One side of the cabinet is closed by two PP panels, each 12 mm thick, which meet at an upright seam 2 mm wide. The front panel stays on; the rear one comes off for service. I need something behind the seam that closes the gap, keeps both edges in line and holds the service panel's edge.

Take the seam's middle as datum, and heights from the floor. The service panel has three 5 mm holes, 12 mm behind the seam, at heights of 307, 587 and 867 mm, for M4 x 20 screws from outside. Both panels may be recessed by 3 mm along the seam on their inner faces.

There is room from a drip skirt at 247 mm up to a frame ledge at 920 mm.

The exhaust holds the cabinet 110 Pa below the room, which puts about 24 N on the seam's side of the service panel. HF and HCl vapour is present inside. Yearly need: 40.

The piece must stay behind when the service panel comes off, so it belongs to the front panel. Made of PP, it can be welded there and withstands the vapour. It is a plain strip routed from 12 mm sheet.

At 48 mm wide it laps 23 mm behind each panel. The three M4 threads sit 12 mm from the seam, midway across the service panel's half. Its length of 664 mm ends 1 mm below the ledge and leaves 8 mm above the skirt.

The strip lies 3 mm deep in both panels, which brings their edges into line. It leaves 9 mm of panel under the screw heads, so an M4 x 20 screw has 11 mm of thread in the PP and ends 1 mm short of the inner face. No steel stands out into the vapour. The 24 N presses the service panel against the strip, so it does not pull on the threads.

CAD program (OpenSCAD, mm):

```openscad
// Panel batten. x runs to the rear from the seam's middle, y upward from 587 mm above the floor,
// and z outward from the strip's inner face.

$fn = 96;

UPRIGHT_HOLES = [-280, 0, 280];
SHEET = 12;
BATTEN_W = 48;
BATTEN_L = 664;
eps = 0.01;

// Through holes of diameter d, from the face z = top down past z = 0.
module holes(d, spots, top = SHEET) {
    for (p = spots)
        translate([p[0], p[1], -eps])
            cylinder(d = d, h = top + 2 * eps);
}

module slab(width, height, thickness = SHEET) {
    translate([-width / 2, -height / 2, 0])
        cube([width, height, thickness]);
}

BATTEN_SCREWS = [for (z = UPRIGHT_HOLES) [BATTEN_W / 4, z]];

difference() {
    slab(BATTEN_W, BATTEN_L);
    holes(4, BATTEN_SCREWS);
}
```
